Four identical panels close the long sides of a small walking robot's body and hold its two plates parallel. Datum: the middle of the panel's outer face.

- The plates' facing surfaces are 37 mm apart.
- Each plate is held by two M2.5 screws, 15 mm to either side of the middle and 6.5 mm in from the outer face. The screws come from outside the body, where no hand can hold a nut inside.
- A neighbour's nut, 6.3 mm across, sits under the upper plate, 25.5 mm along from the middle and 9 mm in. It may be at either end, since the panels are interchangeable.
- Load: up to 3 N of accessories pressing on the upper plate.
- Indoor use; 4,000 a year.

Screws from above and below need a captive thread at each plate, so the panel is a channel: a 45 mm long face with a flange against each plate. It is laser-cut from 1.5 mm aluminium 5052 and folded, which needs no dedicated die.

Each flange takes two pressed-in nuts in 4.2 mm holes. The holes' edges lie only 1.4 mm from the bend, where folding would pull them out of round, so they are drilled afterwards.

The flanges reach 11.3 mm in and narrow by 2.5 mm at each end. Straight ends would all but touch the neighbour's nut; tapered, they clear it by 1.4 mm. Both flanges and both ends get the taper, so one panel fits all four places. The face has three slots, 2.5 mm wide, the middle one longer.

The part in FreeCAD (millimetres):

```python
"""Side panel."""

import FreeCAD as App
import Part
from FreeCAD import Vector

T, BEND_R = 1.5, 1.5
BEND_OUT = BEND_R + T
TAB_R = 4
CLINCH_HOLE = 4.2
SERVO_HALF = 18.5
SIDE_PANEL_L = 45
SIDE_SCREW_PITCH = 30
SIDE_SCREW_IN = 6.5
SIDE_SLOT_W, SIDE_SLOT_PITCH, SIDE_SLOTS = 2.5, 8.5, (17, 25, 17)
SIDE_FLANGE_TAPER = 2.5  # at each end, to clear the neighbour's nut
FLANGE_PAST_SCREW = 4.8


def mirrored(half):
    """A closed outline from its half on +x."""
    return half + [(-x, y) for x, y in reversed(half) if x]


def polygon(points):
    """A flat face with the given corners."""
    return Part.Face(Part.makePolygon(points + points[:1]))


def slot(length, width, y):
    """A slot through the panel, along x, with its middle at y."""
    r = width / 2
    x = length / 2 - r
    outline = Part.Wire([
        Part.LineSegment(Vector(-x, y - r, 0), Vector(x, y - r, 0)).toShape(),
        Part.Arc(Vector(x, y - r, 0), Vector(x + r, y, 0), Vector(x, y + r, 0)).toShape(),
        Part.LineSegment(Vector(x, y + r, 0), Vector(-x, y + r, 0)).toShape(),
        Part.Arc(Vector(-x, y + r, 0), Vector(-x - r, y, 0), Vector(-x, y - r, 0)).toShape(),
    ])
    return Part.Face(outline).extrude(Vector(0, 0, T))


def channel(length, screw_pitch, screw_in, taper=0):
    """A panel between the two plates, drawn lying on its outer face, z = 0, with the plates at +y and -y; a flange for each plate with two clinch-nut holes."""
    flat = SERVO_HALF - BEND_OUT
    panel = Part.makeBox(length, 2 * flat, T, Vector(-length / 2, -flat, 0))

    section = polygon([
        Vector(-length / 2, flat, 0),
        Vector(length / 2, flat, 0),
        Vector(length / 2, flat, T),
        Vector(-length / 2, flat, T),
    ])
    bend = section.revolve(Vector(0, flat, BEND_OUT), Vector(1, 0, 0), 90)

    top = screw_in + FLANGE_PAST_SCREW
    outline = mirrored([(length / 2, BEND_OUT), (length / 2 - taper, top)])
    flange = polygon([Vector(x, SERVO_HALF, z) for x, z in outline]).extrude(Vector(0, -T, 0))
    corners = [e for e in flange.Edges
               if e.CenterOfMass.z > top - 0.01 and abs(e.CenterOfMass.x) > 1]
    flange = flange.makeFillet(TAB_R, corners)
    for x in (-screw_pitch / 2, screw_pitch / 2):
        flange = flange.cut(Part.makeCylinder(
            CLINCH_HOLE / 2, T + 2, Vector(x, SERVO_HALF + 1, screw_in), Vector(0, -1, 0)))

    sides = [bend, flange]
    sides += [s.mirror(Vector(0, 0, 0), Vector(0, 1, 0)) for s in sides]
    return panel.multiFuse(sides).removeSplitter()


panel = channel(SIDE_PANEL_L, SIDE_SCREW_PITCH, SIDE_SCREW_IN, SIDE_FLANGE_TAPER)
for k, length in enumerate(SIDE_SLOTS, -1):
    panel = panel.cut(slot(length, SIDE_SLOT_W, k * SIDE_SLOT_PITCH))

result = panel
Part.show(result)
```
